A 400 V generator set hands over its power at four terminals: three phases and neutral. Each terminal has two M8 studs, one for the set's internal cable and one for the customer's. Design the conductor that joins the two studs.

- Stud centres are 44 mm apart, one above the other. Neighbouring terminals stand 40 mm apart, side by side. The studs sit in 9 mm holes, so each may lie up to 0.5 mm off its place.
- The conductor rests on one M8 nut at each stud, 6.8 mm in front of an insulating board. A cable lug goes on top, under a nut with a 16 mm washer.
- It carries 32 A continuously, and 350 A at the start of a short circuit.
- Keep at least 5.5 mm of air to the next terminal and to earthed metal. The nearest earthed metal is an M6 bolt head, 28 mm outside each end terminal and midway between its studs.
- The box is closed but stands outdoors, in damp air. Customers undo the lower nuts repeatedly.
- 6,000 pieces a year.

Two studs in line and one level to rest on call for a flat strap: 72 x 20 x 3 mm, with two 9 mm holes 44 mm apart. Each hole leaves 0.5 mm round its stud, which covers the studs' own error.

The washer sets the width. At 16 mm across it lies wholly on the 20 mm strap, with 2 mm to spare at each side, so the lug is pressed onto copper all round. The ends reach 14 mm past the hole centres, 6 mm beyond the washer.

Current is no difficulty. The weakest section, beside a hole, is (20 - 9) x 3 = 33 mm²: 32 A is about 1 A/mm², and a 350 A fault 11 A/mm².

At 40 mm pitch, 20 mm of air remains between neighbouring straps, and about 12 mm to the earthed bolt heads.

I chose ETP copper for its conductivity, laser-cut from sheet, as the outline needs no die. Tin plating keeps the contact faces from oxidising in damp air.

CAD program (CadQuery, mm):

```python
"""Output link."""

import cadquery as cq

LINK = (20, 72, 3)
LINK_STUD = 22
M8_CLEAR = 9

result = (
    cq.Workplane("XZ")
    .rect(*LINK[:2])
    .extrude(LINK[2])
    .edges("|Y")
    .fillet(2)
    .faces("<Y")
    .workplane(origin=(0, 0, 0))
    .pushPoints([(0, -LINK_STUD), (0, LINK_STUD)])
    .hole(M8_CLEAR)
)
```
